The elbow motor of a robot arm is belted to a pulley 160 mm away. It needs a mount that sets the belt's tension and lets the motor go in from outside.

Datum: the motor's axis and the floor of a milled pocket in the aluminium arm, with x along the pocket. The driven pulley lies 21.5° below +x. The pocket is 68 mm long. The motor hangs through an opening of 67 × 62 mm, so only two strips of floor can carry anything: at +y from 31 to 42 mm, between x = −3 and 17, and at −y over the same depth, between x = −17 and 17.

The motor has a 50 mm pilot, 3 mm high, and four 5.5 mm holes for M5 screws on 70 mm in a 7 mm flange. Its pulley's flange starts 12 mm above the floor, and the pulley's 20 mm hub 9.5 mm above it. Allow at least 1.3 mm of belt adjustment either way. Belt pull is up to 300 N. It is dry under a cover. 600 a year.

The belt needs a stiff, flat mount that slides. I laser cut it from 5 mm S235, then bore the pilot to 50 H7 and tap the four M5 holes on the mill. The laser leaves the pilot hole at 48 mm for that. The blank is zinc plated before it goes on the mill: afterwards, 5 to 10 µm of zinc a side would take 10 to 20 µm out of the bore's 25 µm tolerance. The bore and the threads stay bare, which will do in the dry.

The plate is 62.5 × 82 mm, with lugs only where the pocket has floor. Three M4 screws go through slots along x, which give 1.5 mm each way. At 21.5° to the belt that changes the centre distance by 1.5 × cos 21.5° = 1.4 mm.

The motor is screwed to the plate first, from its flange side, and both go in together. The M5 threads have 5 mm of steel, one diameter.

The M4 heads end 9 mm above the floor, 3 mm short of the pulley's flange. The hub reaches lower, but passes 22 mm to the side of them. At 3 kN a screw and 0.15 friction, the slots hold 1.35 kN against the 300 N pull.

CAD program (CadQuery, mm):

```python
"""Motor plate 3, drawn where it sits in the arm.

The motor's axis runs along Y through x = 170.7, z = 15.3. The pocket's floor lies at y = -61 and looks toward -Y.
The brief's x is turned 16 degrees from X toward Z, and its y points toward Z.
"""

import math
import cadquery as cq


def polar(radius, angle, centre=(0, 0)):
    return centre[0] + radius * math.cos(math.radians(angle)), centre[1] + radius * math.sin(math.radians(angle))


UPPER_ARM_LENGTH = 330
ELBOW = (UPPER_ARM_LENGTH, 0)
LEAD_IN = 0.5  # chamfer on seats and spigots
BELT_SLIDE = 1.5  # a motor plate slides this far each way
SCREW_CLEARANCE = 4.5
MOTOR_PILOT, MOTOR_CIRCLE, MOTOR_SCREW = 50, 70, 5
BELT_PITCH, BELT_TEETH, BELT_LENGTH = 5, 24, 440  # both pulleys have the same number of teeth
BELT_CENTRES = (BELT_LENGTH - BELT_TEETH * BELT_PITCH) / 2  # the distance between the belt's pulleys
SCOOP_ANGLE = 74
MOTOR_3_AT, MOTOR_3_TURN = polar(BELT_CENTRES, 174.5, ELBOW), 90 - SCOOP_ANGLE  # one side of the motor lies along the hollow in the arm that the folded forearm enters
MOTOR_3_FACE = -61
PLATE_3_SHEET = 5
PLATE_3_OUTLINE = [(31, 29, 8), (15, 41, 6), (0, 41, 4), (-3, 30, 3), (-31.5, 30, 8), (-31, -29, 8), (-15, -41, 6), (15, -41, 6), (31, -29, 8)]  # x, y, corner radius
PLATE_3_SCREWS = [(7, 35.5), (-8, -35.5), (8, -35.5)]

# The brief's x and y, with the origin on the motor's axis and z toward -Y
cos, sin = polar(1, MOTOR_3_TURN)
PLATE_3_PLANE = cq.Plane(
    origin=(MOTOR_3_AT[0], MOTOR_3_FACE, MOTOR_3_AT[1]),
    xDir=(cos, 0, sin),
    normal=(0, -1, 0),
)


def make_motor_plate_3():
    plate = (
        cq.Workplane(PLATE_3_PLANE)
        .polyline([(x, y) for x, y, _ in PLATE_3_OUTLINE])
        .close()
        .extrude(PLATE_3_SHEET)
    )
    for x, y, radius in PLATE_3_OUTLINE:
        corner = PLATE_3_PLANE.toWorldCoords((x, y, PLATE_3_SHEET / 2)).toTuple()
        plate = plate.edges(cq.selectors.NearestToPointSelector(corner)).fillet(radius)

    # The motor's pilot, with a lead-in on the motor's side
    pilot = cq.Workplane(PLATE_3_PLANE).circle(MOTOR_PILOT / 2).extrude(PLATE_3_SHEET)
    plate = (
        plate.cut(pilot)
        .faces(">Y")
        .edges(cq.selectors.RadiusNthSelector(-1))
        .chamfer(LEAD_IN)
    )

    # Slots that let a motor plate slide to tighten its belt
    slots = (
        cq.Workplane(PLATE_3_PLANE)
        .pushPoints(PLATE_3_SCREWS)
        .slot2D(2 * BELT_SLIDE + SCREW_CLEARANCE, SCREW_CLEARANCE)
        .extrude(PLATE_3_SHEET)
    )

    # Threads for the motor screws
    threads = (
        cq.Workplane(PLATE_3_PLANE)
        .polarArray(MOTOR_CIRCLE / 2, 45, 360, 4)
        .circle(MOTOR_SCREW / 2)
        .extrude(PLATE_3_SHEET)
    )
    return plate.cut(slots).cut(threads)


result = make_motor_plate_3()
```
